- A motor hangs through an 84 × 84 slot in a robot's deck and floats 10 mm each way along x. This part travels with it and keeps dust and splashes out of the slot.
- Datum: the motor's axis; heights from the deck's top.
- A felt kerb, 6 wide and 10 high, surrounds the slot. It seals when squeezed by 1.5 to 2.5.
- The motor bolts up against a carrier whose underside is at height 9. Its centring pilot is 50 across and 3 long, and enters a recess 2.5 deep. Four M5 screws lie on a 70 circle, at 45° to x.
- An arch 110 wide along y and 10.5 high spans the part's outer side.
- The next motor's axis is 124 away along x.
- 240 a year.

The joint between motor and carrier already clamps at the right height, so the shield can be a flat sheet caught in it. At 1 mm its underside lies at height 8 and squeezes the felt by 2. The pilot still reaches 2 mm into its recess; a thick plate would keep it out.

Along x the slot's edge can come 42 + 10 = 52 from the axis. I make the shield 112 long, so 4 mm of felt stay covered at the end of the float. Across, 98 covers the whole kerb and passes under the arch. Twin shields keep 12 mm between them.

The sheet rubs on damp felt and its edges can't be repainted, so it is laser-cut from stainless 304 and tumbled. The middle hole is 50.4 and the screw holes are 5.5, so the shield never does the locating.

CAD program (build123d, mm):

```python
"""Slot shield. Clamped between gearhead and carrier, it covers the deck's slot over the whole float.

Its underside lies on z = 0, which is 8 above the deck's top; the motor's axis is z.
"""

from build123d import *

SHIELD = (112, 98)
SHIELD_T = 1
GEARHEAD_PCD = 70
GEARHEAD_PILOT = 50
GEARHEAD_SCREWS = [(i * GEARHEAD_PCD / 8**0.5, j * GEARHEAD_PCD / 8**0.5) for i in (-1, 1) for j in (-1, 1)]
CLEAR = {2: 2.4, 2.5: 2.9, 3: 3.4, 4: 4.5, 5: 5.5, 6: 6.6, 8: 9, 12: 13}

with BuildPart() as shield:
    with BuildSketch():
        RectangleRounded(*SHIELD, 6)
        Circle(GEARHEAD_PILOT / 2 + 0.2, mode=Mode.SUBTRACT)
        with Locations(GEARHEAD_SCREWS):
            Circle(CLEAR[5] / 2, mode=Mode.SUBTRACT)
    extrude(amount=SHIELD_T)

result = shield.part
```
